- Holds an air trumpet on the carburettor of a small two-stroke engine.
- Datum: the carburettor's outer face, with a 16 mm bore in its middle.
- Two M4 x 45 cap screws, 17 mm either side of the bore, hold flange and carburettor together. They pass the flange, 32 mm of carburettor and a 0.8 mm gasket, and need at least 6 mm of thread in the crankcase.
- The trumpet has a straight stem, 20.08 mm outside and 16 mm inside, whose end sits 3 mm from the datum. Its 40 mm mouth covers the screw heads, so it goes in after them.
- Engine vibration, petrol mist and dust. A loose trumpet would fall into the machinery.
- 60 a year.

The trumpet has to go in last and stay in without a screw, so I give it a press fit: a 20 mm bore for the 20.08 mm stem, 9 mm deep. A ledge with a 16 mm hole stops the stem. Trumpet, ledge and carburettor all have the same bore, so the air meets only the ledge's two broken edges, 0.3 mm deep.

The screws set the plate's thickness. With 6 mm under their heads, 45 - 6 - 32 - 0.8 leaves 6.2 mm in the crankcase.

Everything but the two 4.5 mm holes is round, so it is turned from 6061 bar and drilled in a jig. The collar round the stem is 25 mm across, which clears the 7 mm screw heads by 1 mm. The 44 mm rim reaches 1.5 mm past them. Polishing finishes it.

The part in CadQuery (millimetres):

```python
"""Intake flange."""

import cadquery as cq

SIDES = (-1, 1)  # either side of the bore
CLEAR = {3: 3.4, 4: 4.5, 5: 5.5}  # ISO 273 medium
LEAD_IN = 0.3
CARB_BOLTS = 17
INTAKE_T = 6

INTAKE_HOLES = [(s * CARB_BOLTS, 0) for s in SIDES]
OUTSIDE_CORNERS = (
    cq.selectors.RadiusNthSelector(0)
    + cq.selectors.RadiusNthSelector(-1)
    + cq.selectors.StringSyntaxSelector(">Z")
)

flange = (
    cq.Workplane("XY")
    .circle(44 / 2)
    .extrude(INTAKE_T)
    .union(cq.Workplane("XY").circle(25 / 2).extrude(12))
    .faces(">Z")
    .workplane()
    .cboreHole(16, 20, 12 - 3)
    .edges(OUTSIDE_CORNERS)
    .chamfer(LEAD_IN)
    .faces("<Z")
    .workplane(origin=(0, 0, 0))
    .pushPoints(INTAKE_HOLES)
    .hole(CLEAR[4])
)

result = flange
```
